Behind each rubber wiper of a linear carriage, something stiff must hold the rubber flat and take the knock at the end of travel. Heights are from the module's underside, widths from its middle.
- Wiper: 0.9 mm thick, body 36.6 mm wide, from 8 to 31 mm high. Its lip round the 12 mm drive screw, 23 mm high, must be free to bend outward.
- Two steel sleeves, 3.97 mm outside, end 0.8 mm above the wiper's seat at ±10.2 mm, 14.75 mm high. M2.5 screws pass through them.
- Grease nipple: M4, at 13.7 mm, 26.3 mm high.
- Strip hooks, 2.4 mm wide, lie under the wiper from ±16.2 to ±21.9 mm, 14.75 mm high, and must not lift.
- Rail walls: ±20 mm, but ±22.3 mm from 11.5 to 18 mm high.
- Two hollow bumpers strike round the screws: 30 kg at 250 mm/s.
- Each millimetre of thickness costs stroke.

A flat 1 mm plate does this job, laser cut from 304, which needs no coating on its cut edges. It is then tumbled to take off the burrs.

The screw holes are 2.9 mm, smaller than the sleeves. The plate therefore seats on the sleeves' ends, squeezes the rubber from 0.9 to 0.8 mm and no further, and passes the bumpers' blow into steel.

Its outline follows the wiper's body, 36.6 mm wide, which keeps it 1.7 mm from the rail's walls. On each side an ear 4.3 mm high reaches out to 21 mm and holds the strip's hook down through the rubber. It stays 1.3 mm inside the relieved wall.

The middle bore is 14 mm: a ring 1 mm wide round the screw, where the lip can bend. A 4.5 mm hole passes the nipple.

CAD program (CadQuery, mm):

```python
"""Wiper plate, laid flat: x runs across the module, y is the height from its underside, and z = 0 is the face on the rubber."""

import cadquery as cq

AXIS_Z = 23  # height of the drive screw
SIDES = (-1, 1)
CLEAR = {2.5: 2.9, 3: 3.4, 4: 4.5, 5: 5.5}  # ISO 273 medium
ROW_Y, ROW_Z = 19.7, (11.5, 18)
ROW_MID = sum(ROW_Z) / 2
TURN_R = 3
RETURN_Y = ROW_Y - 2 * TURN_R
BLOCK_Z0 = 8
NECK_W = 36.6
CAP_C = 0.7
CAP_M = 2.5
CAP_HOLES = [(s * 10.2, ROW_MID) for s in SIDES]
NIPPLE_M = 4
NIPPLE_Z = 26.3
WIPER_TOP = 31
WIPER_PLATE_T = 1
WIPER_PLATE_BORE, WIPER_EAR = 14, (42, 4.3)  # the plate stands back, so that the lips can bend


def wiper_blank(thickness):
    """The wiper's body and its plate, with an ear over each strip's hook."""
    body = (
        cq.Workplane("XY", origin=(0, BLOCK_Z0, 0))
        .box(NECK_W, WIPER_TOP - BLOCK_Z0, thickness, centered=(True, False, False))
        .edges("|Z and >Y")
        .chamfer(CAP_C)
    )
    ears = (
        cq.Workplane("XY", origin=(0, ROW_MID, 0))
        .box(*WIPER_EAR, thickness, centered=(True, True, False))
        .edges("|Z")
        .fillet(1)
    )
    return body.union(ears)


plate = (
    wiper_blank(WIPER_PLATE_T)
    .faces(">Z")
    .workplane(origin=(0, 0, 0))
    .pushPoints([(RETURN_Y, NIPPLE_Z)])
    .hole(CLEAR[NIPPLE_M])
    .pushPoints([(0, AXIS_Z)])
    .hole(WIPER_PLATE_BORE)
    .pushPoints(CAP_HOLES)
    .hole(CLEAR[CAP_M])
)

result = plate
```
